Design the moving end of a folding drone arm, which joins a carbon tube to a hinge.

- Origin: centre of the flat joint face; x runs outward, the hinge lies on +y.
- It closes on a fixed face 42 mm square.
- Hinge: 8 mm pin along z at x 0, y 30, in two flanged bushes of 10.04 x 12 mm, end to end. Between the flanges: 24 mm.
- Latch: a hook pulls on a 5 mm pin at x 14, y -29 with up to 1,500 N; its cheeks are 18.2 apart inside.
- Tube: 30 mm outside, 27 inside, on the x axis, starting at x = 5.
- A 9 mm braided cable passes through the middle, and flexes there at each fold. Its plug, 17.5 mm over the corners, must pass too.
- Folding must stop at 123 degrees, against the fixed part's side wall, which starts at y = 21 on the joint face and leans in by 1 degree toward -x.
- Lift: 110 N at x = 500. Wet, with farm chemicals.
- Quantity: 20,000 a year.

The tube joint sets the length. The tube is bonded 63 mm deep in a 30.2 mm bore, which leaves 0.1 mm for glue. At mid-socket the moment is 110 N x 0.46 m = 51 N m, so the peak pressure on the bond is 6 x 51,000 / (30 x 63²) = 2.6 MPa. Two short M4 screws at x = 45 back up the glue without crossing the bore.

In the wet, carbon that touches bare aluminium corrodes it and lifts the glue, and in plain glue the tube could lie against one side of the bore. So the machined socket gets a conversion coat, and the glue carries 0.07 mm glass beads, which keep the tube off the bore all round: two of them take 0.14 of the 0.2 mm across. The socket's floor lies at x = 4.9, which leaves 0.1 mm for glue under the tube's cut end too; on a floor at x = 5 the end would stand on the metal.

The two screws can still touch the carbon, so they go in wet, with glue that has no beads to jam in their threads. It fills the 0.1 mm round them in the tube's 4.2 mm holes and keeps the water out. Inside the tube, the glue is smoothed over the cut edge and wiped flush at the screws, clear of the cable.

The part is die-cast in A380, with a 5 mm flange at the joint. The socket's wall is 2.5 mm at its mouth and thickens inward with the draft. The bore is machined, because a drafted one would give an uneven glue gap.

The hinge ears carry a tooth of 17 mm radius, which meets the fixed wall at 123 degrees. Their outer faces are milled to 24 mm for the bush flanges. The cable's hole has a rounded throat of about 21 mm, so that the plug passes and the braid doesn't chafe on an edge.

CAD program (FreeCAD, mm):

```python
"""Arm root."""

import math
import FreeCAD as App
import Part
from FreeCAD import Vector

DRAFT = 1
SIDES = (-1, 1)
FOLD = 123
KNUCKLE = 21
PIN_Y = 30
EAR_R = 8.5
ROOT_EAR = 12
ROOT_GAP = 5.8
BUSH_D = 10
ROOT_LENGTH, ROOT_FLOOR, ROOT_BOLT_X, ROOT_RIB, SOCKET_D = 68, 5, 45, 19.5, 30.2
GLUE = 0.1  # under the tube's end, as round it; 0.07 mm glass beads in it keep the carbon off the aluminium
CABLE_WAY = 20
CATCH_AT = (14, -29)
LATCH_PIN = 5
LATCH_EARS = (3.6, 8.8)

X_AXIS = Vector(1, 0, 0)
DOWN = Vector(0, 0, -1)
YZ = App.Placement(Vector(0, 0, 0), App.Rotation(Vector(1, 1, 1), 120))  # x to y, y to z, z to x


def sin(a):
    return math.sin(math.radians(a))


def cos(a):
    return math.cos(math.radians(a))


def tan(a):
    return math.tan(math.radians(a))


def centred(half_x, half_y, r=0):
    return [(-half_x, -half_y, r), (half_x, -half_y, r), (half_x, half_y, r), (-half_x, half_y, r)]


def sketch(points, z=0):
    """A face through corners (x, y, radius) at height z."""
    spots = [Vector(p[0], p[1], z) for p in points]
    bends = []
    for k, p in enumerate(spots):
        r = points[k][2] if len(points[k]) > 2 else 0
        if not r:
            bends.append((p,))
            continue
        a = (spots[k - 1] - p).normalize()
        b = (spots[(k + 1) % len(spots)] - p).normalize()
        half = a.getAngle(b) / 2
        reach = r / math.tan(half)
        middle = (a + b).normalize() * (r / math.sin(half) - r)
        bends.append((p + a * reach, p + middle, p + b * reach))
    edges = []
    for k, bend in enumerate(bends):
        if (bend[0] - bends[k - 1][-1]).Length > 1e-6:
            edges.append(Part.LineSegment(bends[k - 1][-1], bend[0]).toShape())
        if len(bend) == 3:
            edges.append(Part.Arc(*bend).toShape())
    return Part.Face(Part.Wire(edges))


def pad(half_y, half_z, r, length, draft=DRAFT):
    """A rounded rectangle extruded along x with draft: full size at x = 0."""
    by = length * tan(draft)
    foot = sketch(centred(half_y, half_z, r))
    tip = sketch(centred(half_y - by, half_z - by, r - by), length)
    solid = Part.makeLoft([foot.OuterWire, tip.OuterWire], True, True)
    solid.Placement = YZ
    return solid


def turned(profile):
    """A profile of (x, r, corner radius) revolved about x."""
    return sketch(profile).revolve(Vector(0, 0, 0), X_AXIS, 360)


def ears(profile, z0, z1):
    """Two ears of that profile, z0 to z1 on each side of the middle, thinning away from the joint face."""
    reach = 60
    lean = reach * tan(DRAFT)
    plate = [(-reach, z0 + lean), (0, z0), (reach, z0 + lean), (reach, z1 - lean), (0, z1), (-reach, z1 - lean)]
    outline = sketch(profile, -reach).extrude(Vector(0, 0, 2 * reach))
    pair = []
    for s in SIDES:
        corners = [Vector(x, -reach, s * z) for x, z in plate]
        thickness = Part.Face(Part.makePolygon(corners + corners[:1])).extrude(Vector(0, 2 * reach, 0))
        pair.append(outline.common(thickness))
    return pair


MILL_STOCK = 0.5
STOP_R = (PIN_Y - KNUCKLE) / (sin(FOLD - 90) - cos(FOLD - 90) * tan(DRAFT))  # the tooth that meets the fixed part's drafted wall when folded
ROOT_MILLED_Y = KNUCKLE + 0.2
ROOT_MOUTH, ROOT_THROAT = 12.5, (ROOT_FLOOR + MILL_STOCK) / 2  # a rounded fairlead for the cable's braided sleeve

# casting
x, y = CATCH_AT
flange = pad(KNUCKLE, KNUCKLE, 5, ROOT_FLOOR)
tip_r = (SOCKET_D + 5) / 2
socket = Part.makeCone(tip_r + (ROOT_LENGTH - 1) * tan(DRAFT), tip_r, ROOT_LENGTH - 1, Vector(1, 0, 0), X_AXIS)
rib = pad(4.5, ROOT_RIB + ROOT_BOLT_X * tan(0.6), 1, ROOT_LENGTH - 10, draft=0.6)

# an eye round the pin, webbed to its own side of the joint, with the stop tooth
eye = [
    (40, 12),
    (40, 17),
    (7, PIN_Y + 7),
    (4, PIN_Y + STOP_R - 1),
    (0, PIN_Y + STOP_R),
    (0, PIN_Y + EAR_R),
    (-EAR_R, PIN_Y + EAR_R - 0.3, EAR_R - 0.4),
    (-EAR_R, PIN_Y - EAR_R + 0.3, EAR_R - 0.4),
    (0, PIN_Y - EAR_R),
    (0, 12),
]
hinge_ears = ears(eye, ROOT_GAP, ROOT_EAR + MILL_STOCK)
latch_ears = ears([(0, -14), (0, y - 6), (x + 5.5, y - 5.5, 5), (x + 12, -14)], *LATCH_EARS)

casting = flange.multiFuse([socket, rib, *hinge_ears, *latch_ears]).removeSplitter()

fairlead = turned([
    (0, 0),
    (0, ROOT_MOUTH),
    (ROOT_THROAT, CABLE_WAY / 2 - 0.5, 2),
    (2 * ROOT_THROAT, ROOT_MOUTH),
    (2 * ROOT_THROAT, 0),
])

# machining
milled = [
    Part.makeBox(57, 50 - ROOT_MILLED_Y, 25 - ROOT_EAR, Vector(-12, ROOT_MILLED_Y, min(s * ROOT_EAR, s * 25)))
    for s in SIDES
]

r = SOCKET_D / 2
tube_seat = turned([
    (ROOT_FLOOR - GLUE, 0),
    (ROOT_FLOOR - GLUE, r),
    (ROOT_LENGTH - 0.5, r),
    (ROOT_LENGTH, r + 0.5),
    (ROOT_LENGTH, 0),
])

holes = [
    Part.makeCylinder(BUSH_D / 2, 2 * ROOT_EAR + 1, Vector(0, PIN_Y, ROOT_EAR), DOWN),
    Part.makeCylinder(LATCH_PIN / 2, 2 * LATCH_EARS[1] + 1, Vector(x, y, LATCH_EARS[1]), DOWN),
]
for s in SIDES:
    holes.append(Part.makeCylinder(4 / 2, 6, Vector(ROOT_BOLT_X, 0, s * (ROOT_RIB + 0.1)), Vector(0, 0, -s)))

part = casting.cut(fairlead)
for tool in [*milled, tube_seat, *holes]:
    part = part.cut(tool)

result = part.removeSplitter()
Part.show(result)
```
